This bar carries the left friction hinge of a machine's clear guard, and the switch that watches the guard. From the machine's middle, the frame's front face and the floor, M6 screws come through the frame 110 and 264 mm to the left at 1,098 mm height; the hinge's foot sits at 1,118 mm with two M5 screws 191 and 213 mm to the left and 10 mm in front of the face. The switch hangs at 1,078 mm on two M4 screws, 273 and 297 mm to the left and 33 mm in front. The hinge resists with 2.6 N m whenever the guard is moved, the guard's side wall passes 314 mm to the left, and ten bars are needed a year for indoor use.

The hinge's foot and the switch lie 40 mm apart in height, with the frame's screws halfway between. A 40 x 40 mm square tube fits all three faces without packing. I saw it 238 mm long from 6063-T6. It ends 306 mm out, which leaves 8 mm to the guard's wall for an end plug and a gap.

The hinge's 2.6 N m tries to tip the tube about the lower edge of its flat rear face, 16 mm below the screws. That pulls 2,600 / 16 / 2 = 81 N on each M6.

The wall is 4 mm thick. It takes the switch's M4 threads directly. The hinge and frame screws carry more, so they pass through clearance holes into a tapped steel strip inside the tube. Two countersunk M4 holes in the rear wall hold that strip before the bar goes on, and their heads lie flush against the frame.

The part in CadQuery (millimetres):

```python
"""Left crossbar. Origin: the machine's middle, on the tube's centre line, 20 mm in front of the frame's face and 1,098 mm above the floor; left is -X, and the frame lies toward +Y."""

import cadquery as cq

SIDES = (-1, 1)
CLEAR = {3: 3.4, 4: 4.5, 5: 5.5, 6: 6.6, 8: 9, 10: 11, 12: 13.5}
AXIS_Y = 320
FRAME_T = 49
FRONT_Y = AXIS_Y - FRAME_T / 2
CROSSBAR = 40
CROSSBAR_XS = (68, 306)
CROSSBAR_SCREW_XS = (110, 264)
CROSSBAR_WALL = 4
STRIP_HOLD_XS = (137, 237)
HINGE_X = 202
HINGE_Y = FRONT_Y - 23
HINGE_SCREW_X = 11
FIXED_SCREW_Y = 13
WALL_X = 317
GUARD_SWITCH = (32 - WALL_X, FRONT_Y - 33)
GUARD_SWITCH_SCREW = 12

side = -1

w, wall = CROSSBAR / 2, CROSSBAR_WALL
x0, x1 = sorted(side * x for x in CROSSBAR_XS)

end = cq.Workplane("YZ", origin=(x0, 0, 0))
aft = cq.Workplane("ZX", origin=(0, w, 0))  # local coordinates are (z, x)
top = cq.Workplane("XY", origin=(0, 0, w))
bottom = cq.Workplane("XY", origin=(0, 0, -w))

# Square tube, rounded outside and sharp inside
bar = (
    end.rect(CROSSBAR, CROSSBAR)
    .extrude(x1 - x0)
    .edges("|X")
    .fillet(4)
    .copyWorkplane(end)
    .rect(CROSSBAR - 2 * wall, CROSSBAR - 2 * wall)
    .cutBlind(x1 - x0)
)

# Frame screws and countersunk strip holders, in the aft wall
bar = (
    bar.copyWorkplane(aft)
    .pushPoints([(0, side * x) for x in CROSSBAR_SCREW_XS])
    .hole(CLEAR[6], wall)
    .copyWorkplane(aft)
    .pushPoints([(0, side * x) for x in STRIP_HOLD_XS])
    .cskHole(CLEAR[4], 2.24 * 4, 90, wall)
)

# Hinge screws, in the top wall
bar = (
    bar.copyWorkplane(top)
    .pushPoints([(side * HINGE_X + s * HINGE_SCREW_X, HINGE_Y + FIXED_SCREW_Y - FRONT_Y + w) for s in SIDES])
    .hole(CLEAR[5], wall)
)

# Guard switch screws, in the bottom wall
bar = (
    bar.copyWorkplane(bottom)
    .pushPoints([(GUARD_SWITCH[0] + s * GUARD_SWITCH_SCREW, GUARD_SWITCH[1] - FRONT_Y + w) for s in SIDES])
    .circle(4 / 2)
    .cutBlind(wall)
)

result = bar
```
